- What it does: half of a finger nut on a caliper's screw. Turned, the nut sets the size; pinched at the back, it lets go of the thread and slides.
- Screw: M4 x 0.7. Datum: its axis, and the front end of the nut.
- In front: a loose collar whose socket is a 45° cone, 4.2 mm wide at the bottom and 7 mm at the mouth. It must hold the halves shut under thrust.
- Round both halves: a flat spring washer, 10 mm outside, 6.1 mm inside, 0.3 mm thick. It is their hinge and must stay with them for good.
- Behind: a 6.5 mm flat-faced stop, which the back of the nut meets at full opening.
- Loads: 35 N of finger force at the rim, up to 480 N along the screw.
- Oily fingers. 4,000 halves a year, used in pairs.

Both halves come from one turned blank, tapped whole and then slit, so their threads match. The slit is 1.4 mm wide. Pinched, each half rocks until the slit closes at the back: 0.7 mm over 5.6 mm behind the washer, or 7°.

Only the first 2.8 mm is threaded, since the nose lifts furthest. Behind it the bore opens to 4.5 mm, and to 5.6 mm over the last 4.4 mm, where the halves move in toward the screw. The nose starts at 4.6 mm and widens at the socket's 45° to a 6 mm body, which fits the washer's bore with 0.05 mm a side.

The head is 11.5 mm across, with a diamond knurl for oily fingers. A thin lip at its front is folded over the washer, so the steel is ductile S235. Reliefs 0.4 mm deep beside the slit let the washer bend there; it is gripped only in the middle of each half.

The part in FreeCAD (millimetres):

```python
"""Nut half. The lip is folded in to a stop, flat on the washer's rim, and pinches it on the land."""

from math import cos, radians, sin, tan

import FreeCAD as App
import Part
from FreeCAD import Vector

THREAD, PITCH = 4, 0.7
CHAMFER = 0.3
CONE_ANGLE = 22.5
BODY_D, BODY_L = 6, 8.5
HEAD_D, HEAD_L, HEAD_CHAMFER = 11.5, 6.4, 0.5
NUT_L = BODY_L + HEAD_L
KNURL_TEETH, KNURL_DEPTH, KNURL_ANGLE = 36, 0.3, 30
NOSE_D, NOSE_THREAD = 4.6, 4 * PITCH
BORE_D, REAR_D, REAR_L = 4.5, 5.6, 4.4  # room for the screw when the halves rock
SLIT = 1.4  # one saw cut; it closes at the back of the head when the halves are pinched
LIP_D, LIP_EDGE_D, LIP_T, RECESS_D = 11.3, 8.6, 0.6, 10.3
RELIEF_ARC, RELIEF_W, RELIEF_DEPTH = 110, 2.1, 0.4  # room for the washer to bend across the slit
WASHER_D = 10
WASHER_T = 0.3
WASHER_Z = BODY_L + LIP_T
FLOOR_Z = WASHER_Z + WASHER_T
NOSE_L = (BODY_D - NOSE_D) / 2 / tan(radians(CONE_ANGLE))
ORIGIN, X, Z = Vector(0, 0, 0), Vector(1, 0, 0), Vector(0, 0, 1)
lip = [(WASHER_D / 2, WASHER_Z), (LIP_EDGE_D / 2, WASHER_Z), (LIP_EDGE_D / 2, BODY_L),
       (LIP_D / 2 - CHAMFER, BODY_L), (LIP_D / 2, BODY_L + CHAMFER)]

profile = [
    (THREAD / 2, 0), (NOSE_D / 2, 0), (BODY_D / 2, NOSE_L), (BODY_D / 2, FLOOR_Z), (RECESS_D / 2, FLOOR_Z), *lip,
    (LIP_D / 2, FLOOR_Z), (HEAD_D / 2, FLOOR_Z), (HEAD_D / 2, NUT_L - HEAD_CHAMFER), (HEAD_D / 2 - HEAD_CHAMFER, NUT_L),
    (REAR_D / 2, NUT_L), (REAR_D / 2, NUT_L - REAR_L), (BORE_D / 2, NUT_L - REAR_L), (BORE_D / 2, NOSE_THREAD),
    (THREAD / 2, NOSE_THREAD),
]
points = [Vector(r, 0, z) for r, z in profile]
half = Part.Face(Part.makePolygon(points + points[:1])).revolve(ORIGIN, Z, 360)

# the washer is gripped only on a land in the middle of each half
relief_r = (BODY_D + RECESS_D) / 4
inner, outer = relief_r - RELIEF_W / 2, relief_r + RELIEF_W / 2
c, s = cos(radians(RELIEF_ARC / 2)), sin(radians(RELIEF_ARC / 2))


def relief_end(r, side, beyond=0):
    return Vector(r * c - beyond * s, side * (r * s + beyond * c), FLOOR_Z)


arcs = [
    Part.Arc(relief_end(outer, -1), Vector(outer, 0, FLOOR_Z), relief_end(outer, 1)),
    Part.Arc(relief_end(outer, 1), relief_end(relief_r, 1, RELIEF_W / 2), relief_end(inner, 1)),
    Part.Arc(relief_end(inner, 1), Vector(inner, 0, FLOOR_Z), relief_end(inner, -1)),
    Part.Arc(relief_end(inner, -1), relief_end(relief_r, -1, RELIEF_W / 2), relief_end(outer, -1)),
]
relief = Part.Face(Part.Wire([arc.toShape() for arc in arcs])).extrude(Vector(0, 0, RELIEF_DEPTH))
for middle in (0, 180):
    half = half.cut(relief.rotated(ORIGIN, Z, middle))

half = half.common(Part.makeBox(2 * HEAD_D, HEAD_D, 4 * NUT_L, Vector(-HEAD_D, SLIT / 2, -2 * NUT_L)))

for hand in (1, -1):  # diamond knurl
    groove = (
        Part.makeBox(2 * KNURL_DEPTH, 2 * KNURL_DEPTH, HEAD_L, Vector(0, 0, -HEAD_L / 2))
        .rotated(ORIGIN, Z, -45)
        .rotated(ORIGIN, X, hand * KNURL_ANGLE)
        .translated(Vector(HEAD_D / 2 - KNURL_DEPTH, 0, (FLOOR_Z + NUT_L) / 2))
    )
    knurl = [groove.rotated(ORIGIN, Z, 360 / KNURL_TEETH * i) for i in range(KNURL_TEETH)]
    half = half.cut(knurl)

result = half.removeSplitter()
Part.show(result)
```
